This part holds one drive wheel's axle and its gearmotor in a small indoor robot. Two are needed a year.

Datum: wheel axis and the block's outer end face.
- Floor plate: top 33 mm below the axis, with M5 screws from below, 7.5 and 23.5 mm in from the outer face and 14 mm to each side.
- Two bearings, 15 x 28 x 7, with a 12 mm spacer between them, slip in from the outer end. A cap shuts them in flush.
- Gearmotor on the inner end: pilot 25 mm across and 2 high, four M4 threads on a 35 mm circle, screws from the wheel side. Its shaft enters the axle with only 0.1 mm of play.
- The block passes through a wall opening 43 mm wide that reaches 22.5 mm above the axis.

The wheel's middle is 32 mm outside the outer face and pushes up with 250 N. In turns the floor pushes sideways with 150 N, 100 mm below the axis.

With 0.1 mm of play at the gearhead's shaft, bearings and pilot must share one axis. I therefore mill the block from 6061 and bore both in one set-up: a 28 mm seat 26 mm deep for the two bearings and their spacer, then a 5 mm lip with the 25 mm pilot. The lip's 1.5 mm step also backs the inner bearing's outer ring.

That makes the block 31 mm long. It is 42 mm wide and rises 22 mm above the axis, so it passes the opening.

The wheel lifts the block off the floor plate, so the foot screws work in tension. About the inner edge, 250 N x 63 mm and 150 N x 67 mm together put roughly 500 N on each outer screw. M5 threads 13 mm deep take that easily.

The gearmotor's screws run right through in 4.5 mm holes. They leave only 1.25 mm of wall to the bearing seat, which the fixed 35 mm circle dictates.

The part in CadQuery (millimetres):

```python
"""Bearing block. The bearings' seat and the gearhead's pilot are bored in line.

x runs outward along the wheel axis from the robot's middle, so the block's outer end face lies at x = 155; z is up.
"""

import cadquery as cq

PITCH = {2: 0.4, 3: 0.5, 4: 0.7, 5: 0.8, 6: 1.0, 8: 1.25, 10: 1.5}
CLEAR = {2: 2.4, 3: 3.4, 4: 4.5, 5: 5.5, 6: 6.6, 8: 9.0}
lead_in = 0.4

half_w = 158
floor_z, floor_t = 62, 5
floor_top = floor_z + floor_t
wheel_d = 200
axle_z = wheel_d / 2
seat_d = 28
bearing_w = 7
bearing_spacer_l = 12
pair_l = 2 * bearing_w + bearing_spacer_l
block_w = 42
block_top = 22
block_lip = 5
bearing_cap_t = 3
block_end = half_w - bearing_cap_t
motor_x = block_end - pair_l - block_lip
motor_pilot = 25


def tapped(body, d, depth):
    """A blind thread in each foot, and the tap drill's three pitches beyond it."""
    middle = ((motor_x + block_end) / 2, 0, 0)
    for drill_d, drill_depth in [(d, depth), (d - PITCH[d], depth + 3 * PITCH[d])]:
        body = (
            body.faces("<Z").workplane(origin=middle)
            .rarray(16, 28, 2, 2)
            .hole(drill_d, drill_depth)
        )
    return body


drive_floor = floor_top - axle_z

length = block_end - motor_x
housing = (
    cq.Workplane("XY", origin=(motor_x, 0, drive_floor))
    .box(length, block_w, block_top - drive_floor, centered=(False, True, False))
    .faces("<X").workplane(origin=(0, 0, 0)).hole(motor_pilot)
    .faces(">X").workplane(origin=(0, 0, 0)).hole(seat_d, pair_l)
    .faces("<X or >X").edges("%CIRCLE").chamfer(lead_in)
    .edges("|X and >Z").fillet(3)
    .faces(">X").workplane(origin=(0, 0, 0))
    .polarArray(17.5, 45, 360, 4)
    .hole(CLEAR[4])
)
housing = tapped(housing, 5, 13)

result = housing
```
